A cover is needed for the electronics cage of a 5-inch racing quadcopter; it also ties the cage's four posts together.

Datum: midway between the posts on the underside, x toward the tail.
- Posts: 5 mm across at (±22.5, ±17), each taking an M3 x 8 screw from above into a thread 7.5 mm deep.
- Propeller discs of 127 mm turn about (±70.6, ±76.5), possibly at this height. Keep 2 mm clear.
- The camera's axis is at x = -30.5, 10.5 mm below. Its 14 mm lens looks forward and tilts up 20 to 45 degrees; the camera's sides should be covered.
- Warm boards lie beneath. Aerials and leads are held with 2.5 mm cable ties.
- Material under 1 euro.
- 300 a year.

The cover carries little load, so 2 mm phenolic laminate is enough and keeps within the euro. The M3 x 8 screws then engage 6 mm of thread. The screw holes' rims are left sharp underneath, so the posts keep a full seat.

At the front the plate forks. The gap has a rounded root and widens to 21.4 mm at the tips, so the tilted lens passes between two prongs that cover the camera's sides. The prong tips at x = -49.5 come nearest to the propellers, with 3.2 mm to spare. Between the posts the sides curve in to a 27 mm waist, which saves a little weight.

Angular vents and three split rings let warm air out. Their narrowest slots are 1.2 mm wide, so they are routed with a 1 mm cutter. Three pairs of 3.2 x 1.5 mm slots take the cable ties, and a 3 mm hole near the tail passes a lead.

The model, in FreeCAD:

```python
"""Top plate."""

import math

import FreeCAD as App
import Part
from FreeCAD import Vector

TOP_T = 2
EDGE_BREAK = 0.3  # on outlines and screw holes, but not where a standoff bears
M3_CLEAR = 3.2
POST_X, POST_Y = 22.5, 17
CORNERS = [(-1, -1), (-1, 1), (1, -1), (1, 1)]
TOP_WAIST = 13.7
TOP_CORNER, TOP_CORNER_R = (POST_X, 22), 2
PRONG_OUTER, PRONG_INNER, PRONG_R = (-49.5, 13.2), (-49.5, 10.7), 1
FORK_ROOT, FORK_R = (-29.7, 5.9), 6.5
TAIL_CORNER, TAIL_R = (40, 6.5), 2
NOTCH_X, NOTCH_D, NOTCH_R = 40.5, 7, 0.8
VENT_IN, VENT_OUT, VENT_R = 3, 7.5, 0.6
VENTS = [
    [(-20.5, VENT_IN), (-13.7, VENT_IN), (-13.7, VENT_OUT)],
    [(-10.4, VENT_IN), (-4.5, VENT_IN), (-1.3, VENT_OUT), (-10.4, VENT_OUT)],
    [(1.3, VENT_IN), (9.6, VENT_IN), (9.6, VENT_OUT), (4.5, VENT_OUT)],
]
TIE_X, TIE_Y, TIE_L, TIE_W = (-23.5, 26, 34), 3.3, 3.2, 1.5  # for 2.5 mm cable ties
LEAD_HOLE_X, LEAD_HOLE_D = 30, 3
RING_X, RING_PITCH, RING_COUNT = 16.5, 8.3, 3
RING_STRAIGHT, RING_R, RING_SLOT_W, RING_WRAP = 2.8, 2.7, 1.2, 115


def flipped(point):
    return (point[0], -point[1])


def four(point):
    return [(sx * point[0], sy * point[1]) for sx, sy in CORNERS]


def both(point):
    return [point, flipped(point)]


def line(a, b):
    return Part.LineSegment(Vector(*a, 0), Vector(*b, 0)).toShape()


def arc(a, b, c):
    return Part.Arc(Vector(*a, 0), Vector(*b, 0), Vector(*c, 0)).toShape()


def polyline(points):
    return Part.makePolygon([Vector(*p, 0) for p in points]).Edges


def plate_of(edges):
    return Part.Face(Part.Wire(edges)).extrude(Vector(0, 0, TOP_T))


def hole(point, diameter):
    return Part.makeCylinder(diameter / 2, TOP_T, Vector(*point, 0))


def upright_edges(part):
    return [e for e in part.Edges if e.BoundBox.ZLength > TOP_T / 2]


def corners_at(part, points):
    """The upright edges nearest to the points."""
    edges = upright_edges(part)
    return [min(edges, key=lambda e: (e.CenterOfMass - Vector(*p, TOP_T / 2)).Length) for p in points]


def face_edges(part, seat_z):
    """The edges of both flat faces, less the rims on which the standoffs bear at seat_z."""
    seats = [Vector(x, y, seat_z) for x, y in POST_HOLES]
    flat = [e for e in part.Edges if e.BoundBox.ZLength < 0.01]
    return [e for e in flat if not any(e.isClosed() and (e.CenterOfMass - seat).Length < 1e-3 for seat in seats)]


POST = (POST_X, POST_Y)
POST_HOLES = four(POST)


def top_blank():
    front = (-TOP_CORNER[0], TOP_CORNER[1])
    fork = [front, PRONG_OUTER, PRONG_INNER, FORK_ROOT]
    blank = plate_of(
        polyline([flipped(p) for p in fork] + fork[::-1])
        + [arc(front, (0, TOP_WAIST), TOP_CORNER)]
        + polyline([TOP_CORNER, TAIL_CORNER, flipped(TAIL_CORNER), flipped(TOP_CORNER)])
        + [arc(flipped(TOP_CORNER), (0, -TOP_WAIST), flipped(front))]
    )
    blank = blank.cut(hole((NOTCH_X, 0), NOTCH_D))
    for points, radius in (
        ([FORK_ROOT], FORK_R),
        ([PRONG_INNER, PRONG_OUTER], PRONG_R),
        ([front, TOP_CORNER], TOP_CORNER_R),
        ([TAIL_CORNER], TAIL_R),
        ([(TAIL_CORNER[0], NOTCH_D / 2)], NOTCH_R),
    ):
        blank = blank.makeFillet(radius, corners_at(blank, [q for p in points for q in both(p)]))
    return blank


def vent_openings():
    vents = []
    for points in VENTS:
        vent = plate_of(polyline(points + points[:1]))
        vent = vent.makeFillet(VENT_R, upright_edges(vent))
        vents += [vent, vent.mirror(Vector(0, 0, 0), Vector(0, 1, 0))]
    return vents


def tie_openings():
    x, r = (TIE_L - TIE_W) / 2, TIE_W / 2
    slot = plate_of([
        line((-x, -r), (x, -r)),
        arc((x, -r), (x + r, 0), (x, r)),
        line((x, r), (-x, r)),
        arc((-x, r), (-x - r, 0), (-x, -r)),
    ])
    return [slot.translated(Vector(*p, 0)) for tie_x in TIE_X for p in both((tie_x, TIE_Y))]


def ring_openings():
    x, r = RING_STRAIGHT / 2, RING_SLOT_W / 2
    inner, outer = RING_R - r, RING_R + r
    end = math.radians(90 - RING_WRAP)
    middle = math.radians(90 - RING_WRAP / 2)

    def on_bend(radius, angle):
        return (x + radius * math.cos(angle), radius * math.sin(angle))

    end_x, end_y = on_bend(RING_R, end)
    tip = (end_x + r * math.sin(end), end_y - r * math.cos(end))
    hook = plate_of([
        line((-x, outer), (x, outer)),
        arc((x, outer), on_bend(outer, middle), on_bend(outer, end)),
        arc(on_bend(outer, end), tip, on_bend(inner, end)),
        arc(on_bend(inner, end), on_bend(inner, middle), (x, inner)),
        line((x, inner), (-x, inner)),
        arc((-x, inner), (-x - r, RING_R), (-x, outer)),
    ])
    rings = []
    for i in range(RING_COUNT):
        centre = Vector(RING_X, (i - (RING_COUNT - 1) / 2) * RING_PITCH, 0)
        for angle in (0, 180):
            rings.append(hook.rotated(Vector(0, 0, 0), Vector(0, 0, 1), angle).translated(centre))
    return rings


plate = top_blank()
plate = plate.cut([hole(p, M3_CLEAR) for p in POST_HOLES])
plate = plate.makeChamfer(EDGE_BREAK, face_edges(plate, seat_z=0))
plate = plate.cut(hole((LEAD_HOLE_X, 0), LEAD_HOLE_D))
for openings in (vent_openings(), ring_openings(), tie_openings()):
    plate = plate.cut(openings)

result = plate
Part.show(result)
```
